The upper arm of an industrial robot has a round well at the elbow, where reducer screws and cables lie. It needs a lid that also carries the cable conduit.

- The arm offers a flat machined ring, 182 mm inside and 222 mm outside, with six evenly spaced M5 threads on a 202 mm circle, 10 mm deep.
- In the centre sits a swivelling conduit fitting, M50 × 1.5. Its thread is 10 mm long and its lock nut 5 mm thick.
- The joint is sealed with liquid gasket against dust and splashes.
- The conduit sways with every move of the elbow, so the lid must not flap.
- The lid comes off whenever the cables are serviced.
- Yearly need: 300.

This is a flat disc, so I cut it by laser from 5052-H32 sheet, which needs no tooling and weighs little on a moving arm. The fitting limits the thickness: a 10 mm thread less a 5 mm nut leaves 5 mm for the lid. I use 4 mm, which lets the nut engage fully and is still stiff across a 182 mm well.

The disc is 220 mm across, 1 mm inside the ring's edge, so it never overhangs the casting. That leaves 19 mm of overlap for the gasket. The six holes are 5.5 mm on the 202 mm circle, with 6 mm of metal outside them. The centre hole is 50.5 mm, for the M50 thread to pass freely. Powder coat covers the cut edges.

The model, in CadQuery:

```python
"""Elbow cover."""

import cadquery as cq

M5_CLEAR = 5.5
WELL_3 = 182
WELL_LIP = 20
PANEL, FITTING_HOLE = 4, 50.5  # hub covers and harness brackets take one M50 conduit fitting

result = (
    cq.Workplane("XY")
    .circle((WELL_3 + 2 * WELL_LIP - 2) / 2)
    .circle(FITTING_HOLE / 2)
    .extrude(PANEL)
    .faces(">Z")
    .workplane(origin=(0, 0, PANEL))
    .polarArray((WELL_3 + WELL_LIP) / 2, 0, 360, 6)
    .hole(M5_CLEAR)
)
```
